Inside the hollow shank of a tapping chuck, a loose coolant tube must be held in its port and still be free to tilt by a degree. The port has a flat floor, a plain 17 mm bore for the first 1.5 mm behind it, and an M18x1 thread from there to 11.5 mm, where the shank's cavity begins. The tube is 11.97 mm across, with a collar of 14.4 mm that is 2.2 mm thick; a 1.5 mm O-ring lies between collar and floor and a 1 mm O-ring round the tube centres it. Coolant is at 80 bar. Only the rear is open to a fitting key, past the tube. 1,500 a year are made.

The ring screws in until a plain nose, 16.6 mm across and 3 mm long, sits on the port floor. The nose clears the 17 mm bore, so depth is set by steel on steel and not by how hard the fitter pulls.

A recess of 14.6 mm, 3.4 mm deep, then holds the collar 1.2 mm off the floor and squeezes the 1.5 mm O-ring by 20%. The collar rests on the step at the recess's end. Next to it, a groove 1.4 mm wide takes the 1 mm O-ring that centres the tube. The rest of the bore is 12.3 mm, which leaves the tube room to tilt.

The ring is 11.5 mm long and ends level with the cavity's floor. Two crossed slots in the rear face, 3 mm wide and 2 mm deep, fit a tubular key that goes over the tube. I turn and thread it from 42CrMo4, so the slots resist the key, and blacken it.

The part in CadQuery (millimetres):

```python
"""Tube ring."""

import cadquery as cq

CHAMFER = 0.6
BIG_GLAND = 1.2
GLAND = 0.75
GLAND_W = 1.4
HOLLOW_FLOOR = 10
PORT_D = 18
PORT_FLOOR = 21.5
TUBE_D = 12
TUBE_COLLAR_L = 2.2
LOCK_BORE, LOCK_RECESS_D, LOCK_NOSE_D, LOCK_NOSE_L = 12.3, 14.6, 16.6, 3
LOCK_SLOT_W, LOCK_SLOT_DEPTH = 3, 2
LOCK_L, LOCK_RECESS_L = PORT_FLOOR - HOLLOW_FLOOR, BIG_GLAND + TUBE_COLLAR_L


def turn(*corners):
    """Revolves a section given as (diameter, z) corners."""
    section = cq.Workplane("XZ").polyline([(d / 2, z) for d, z in corners]).close()
    return section.revolve(360, (0, 0, 0), (0, 1, 0))


ring = turn(
    (LOCK_RECESS_D, 0),
    (LOCK_NOSE_D, 0),
    (LOCK_NOSE_D, -LOCK_NOSE_L),
    (PORT_D, (LOCK_NOSE_D - PORT_D) / 2 - LOCK_NOSE_L),
    (PORT_D, -LOCK_L + CHAMFER),
    (PORT_D - 2 * CHAMFER, -LOCK_L),
    (LOCK_BORE, -LOCK_L),
    (LOCK_BORE, -LOCK_RECESS_L - GLAND_W),
    # the tube's collar bears on the step between its recess and the gland
    (TUBE_D + 2 * GLAND, -LOCK_RECESS_L - GLAND_W),
    (TUBE_D + 2 * GLAND, -LOCK_RECESS_L),
    (LOCK_RECESS_D, -LOCK_RECESS_L),
)

# slots for the fitting key
bottom = cq.Workplane("XY", origin=(0, 0, -LOCK_L))
ring = ring.cut(bottom.rect(PORT_D + 2, LOCK_SLOT_W).extrude(LOCK_SLOT_DEPTH))
ring = ring.cut(bottom.rect(LOCK_SLOT_W, PORT_D + 2).extrude(LOCK_SLOT_DEPTH))

result = ring
```
